Each fingertip of our robot hand is a plastic sensor body that needs a metal link to the last hinge. There are five a hand, 25 a year.

Everything counts from the hinge axis. The hinge ends in a tongue 7 mm wide and 2.4 mm thick, centred on the axis plane, with 1.3 mm radii at its root, a round end at 15 mm, an M2 screw at 11 mm and a leaf, 12 or 12.5 mm wide, that ends at 7 mm. Its back is 3 mm behind the plane. On two fingers an actuator bracket stands there on the same screw, with a 1.52 mm peg at 13.7 mm.

The plastic body begins at 18.5 mm. It can give a socket 7.3 mm wide, 3.5 mm high and 12.6 mm deep, starting 3 mm behind the plane. The socket's mouth flares at 45 degrees, to 10.2 mm wide at the face. A countersunk M2 screw enters from the back at 26.5 mm. The pad takes 8 N at 35 mm, square to the link. The plastic must not carry the bending at the hinge.

Bending is largest near the hinge and small inside the plastic, so the bone is wide first and narrow after. It is a flat piece of 7075, 3.2 mm thick, milled to outline: 10 mm wide up to 18.5 mm, then a 7 mm tang 12 mm long. The shoulder ends level with the plastic body's face, in the mouth of the socket and 0.1 mm short of its flare, so it is the countersunk screw that sets the body's position. Radii of 1.3 mm ease the step.

The hinge tongue lies in a pocket with 0.04 mm of play a side. At its screw I count only the two strips of 1.46 x 3.2 mm beside it, with 5.0 mm3 of section modulus. There 8 N x 24 mm = 192 Nmm give 38 MPa. At the shoulder the tang sees 132 Nmm / 11.9 mm3 = 11 MPa.

An M2 thread through the tang takes the body's screw over the full 3.2 mm. All five bones get the slot for the bracket's peg, so one part serves every finger.

The model, in CadQuery:

```python
"""Tip bone."""

import cadquery as cq

CLEAR = {2: 2.2, 2.5: 2.8, 3: 3.4, 4: 4.5, 5: 5.5}
HINGE_W = 10
BACK = 3
TONGUE_END, TONGUE_W, TONGUE_T, TONGUE_ROOT_R = 15, 7, 2.4, 1.3
SCREW_X = 11
BONE_T = 3.2
SEAT_START = 7.5
SEAT_PLAY = 0.04
SEAT_MOUTH = 0.5
PEG_X = 2.7
PEG_SLOT = 1.6
TIP_START = 18.5
TANG_L = 12
TANG_SCREW_X = 8


def tongue_seat():
    """The pocket for the hinge's tongue, the hole for its screw and the keyway for a bracket's peg. The hinge axis is y, x runs toward the fingertip and the back is on the -z side."""
    half, centre = TONGUE_W / 2 + SEAT_PLAY, TONGUE_END - TONGUE_W / 2
    side = [(centre, half), (SEAT_START + SEAT_MOUTH, half), (SEAT_START - SEAT_MOUTH, half + 2 * SEAT_MOUTH)]
    pocket = (
        cq.Workplane("XY", origin=(0, 0, -TONGUE_T / 2))
        .polyline(side + [(x, -y) for x, y in reversed(side)])
        .threePointArc((centre + half, 0), (centre, half))
        .close()
        .extrude(TONGUE_T + SEAT_PLAY)
    )
    screw = cq.Workplane("XY").center(SCREW_X, 0).circle(CLEAR[2] / 2).extrude(-BACK)
    keyway = (
        cq.Workplane("XY")
        .center(SCREW_X + PEG_X / 2, 0)
        .slot2D(PEG_X + PEG_SLOT, PEG_SLOT)
        .extrude(-BACK)
    )
    return pocket.union(screw).union(keyway)


def tab(start, shoulder, end, width=HINGE_W):
    """Full width up to the shoulder, then a round-ended tang."""
    plane = cq.Workplane("XY", origin=(0, 0, -BACK))
    tip = end - TONGUE_W / 2
    side = [(start, -width / 2), (shoulder, -width / 2), (shoulder, -TONGUE_W / 2), (tip, -TONGUE_W / 2)]
    return (
        plane.polyline(side + [(x, -y) for x, y in reversed(side)])
        .close()
        .extrude(BONE_T)
        .edges("|Z")
        .edges(cq.selectors.BoxSelector(
            (shoulder - 0.1, -TONGUE_W / 2 - 0.1, -BACK - 1),
            (shoulder + 0.1, TONGUE_W / 2 + 0.1, BONE_T),
        ))
        .fillet(TONGUE_ROOT_R)
        .union(plane.center(tip, 0).circle(TONGUE_W / 2).extrude(BONE_T))
    )


bone = tab(SEAT_START, TIP_START, TIP_START + TANG_L).cut(tongue_seat())
screw_hole = (
    cq.Workplane("XY", origin=(TIP_START + TANG_SCREW_X, 0, 0))
    .circle(2 / 2)  # M2
    .extrude(2 * BACK, both=True)
)

result = bone.cut(screw_hole)
```
